The stem carries a rubber valve plug that switches a boiler's hot water between two outlets. 100,000 a year.

Positions along its axis, from the seat face on the actuator's side, positive towards the actuator:
- Plug: 0 to −11 at rest, 18 mm across, moulded round the stem.
- Guide: a 4.1 mm bore in brass from 34 to 55.
- O-ring, 4 × 1.5: 55 to 57. Bronze bush, 4.08 mm bore: 57 to 61.
- Return spring between two M4 washers: from 61 to 82.6 at rest. The stem must hold the outer washer.
- Actuator pin: its face is at 86.5 at rest.

Motion and load: 7 mm of travel, pushed with up to 40 N and returned by a spring of up to 16 N.

The stem goes in from the plug's end, through the O-ring, and must not cut it. Heating water at 80 °C and 3 bar.

Hot water and a sliding seal call for a smooth stem that doesn't rust, so it is stainless 304. It is cold headed from 4 mm wire, which forms the head without turning a 9 mm bar down to 4. The clip's groove and the tip are then turned, and the stem is tumbled.

The 9 mm head, 3 mm thick, sits in the middle of the plug. When the spring pulls the plug off its seat, 16 N spreads over 51 mm² of rubber, or 0.3 MPa.

A 3.2 mm groove at 82.6 takes an E-clip, which holds the washer. The flank that the clip presses on is square. The other slopes over 1.1 mm, so the O-ring can climb out of the groove as the stem passes through. The tip tapers to 3.1 mm for the same reason.

The stem ends at 86, which leaves 0.5 mm to the pin, so the plug can close fully at rest. At the tip, 40 N gives about 5 MPa.

CAD program (OpenSCAD, mm):

```openscad
// Diverter stem. z points to the actuator, and z = 0 is 24 mm from the brief's seat face: add 24 to z for the brief's positions.

$fn = 96;

CARTRIDGE_END = 37;
SPRING_L = 20;
STEM_D = 4;
STEM_END = 62;
STEM_HEAD = [9, -31, -28];
CLIP_Z = CARTRIDGE_END + SPRING_L + 1.6;
// they lead the O-ring onto the stem, and out of the clip's groove on its unloaded side
STEM_POINT = [[STEM_D, STEM_END - 1.3], [3.1, STEM_END]];
STEM_RAMP = 1.1;

// A body of revolution about z, from [diameter, z] corners.
module turned(profile) {
    rotate_extrude()
        polygon([for (p = profile) [p[0] / 2, p[1]]]);
}

d = STEM_HEAD[0];
low = STEM_HEAD[1];
high = STEM_HEAD[2];

turned([
    [0, low],
    [d, low + 1],
    [d, high],
    [STEM_D, high],
    [STEM_D, CLIP_Z - STEM_RAMP],
    [3.2, CLIP_Z],
    [3.2, CLIP_Z + 0.65],
    [STEM_D, CLIP_Z + 0.65],
    each STEM_POINT,
    [0, STEM_END]
]);
```
